- Small passive wheel of a crawling robot. It rolls freely along the body and must not slip sideways off its tyre.
- Runs on a fixed, hardened steel pin of 2 mm diameter.
- Stands between two plastic lugs whose faces are 9.8 mm apart.
- Carries a natural rubber ring, as cut 15 mm outside, 11 mm bore and 7 mm wide.
- The pocket round it has a radius of 8.2 mm from the pin's axis.
- Worst load: 38 N radially, the robot's whole weight on one wheel. The tyre also takes side forces from the gait.
- Dry dust, no lubrication.
- 560 a year.

Running dry on a steel pin suggests acetal, and a round piece in this number is quickly turned from bar in one chucking: groove, bore and parting off.

The bore is 2.1 mm, which leaves 0.1 mm on the pin. At 38 N it bears 38 / (2 × 8.6) = 2.2 MPa, which acetal carries easily. The wheel is 9 mm wide, so it has 0.8 mm of end play between the lugs. One end of the bore is chamfered to lead the pin in.

The tyre sits in a groove 7 mm wide and 11.4 mm across. It is stretched by 0.4 mm, about 4%, and grips without glue. A rim on each side, 1 mm wide and 0.6 mm high, keeps side forces from pushing it off. On its seat the tyre grows to about 15.3 mm. The rims measure 12.6 mm, so the rubber stands about 1.35 mm proud and they stay off the floor.

The model, in CadQuery:

```python
"""Wheel."""

import cadquery as cq

LEAD_IN = 0.4
WHEEL_W = 9
WHEEL_BORE = 2.1
RIM_D = 12.6
RIM_EDGE = 0.3
TYRE_W = 7
TYRE_SEAT = 11.4


def led_in_hole(body, d):
    """A hole with a chamfered mouth, at the present locations."""
    return body.cskHole(d, d + 2 * LEAD_IN, 90)


tyre_groove = (
    cq.Workplane("XZ")
    .center(RIM_D / 2, 0)
    .rect(RIM_D - TYRE_SEAT, TYRE_W)
    .revolve(360, (-RIM_D / 2, 0), (-RIM_D / 2, 1))
)

wheel = (
    cq.Workplane("XY")
    .circle(RIM_D / 2)
    .extrude(WHEEL_W / 2, both=True)
    .faces("<Z or >Z")
    .edges()
    .chamfer(RIM_EDGE)
    .cut(tyre_groove)
)
wheel = led_in_hole(wheel.faces(">Z").workplane(origin=(0, 0, 0)), WHEEL_BORE)

result = wheel
```
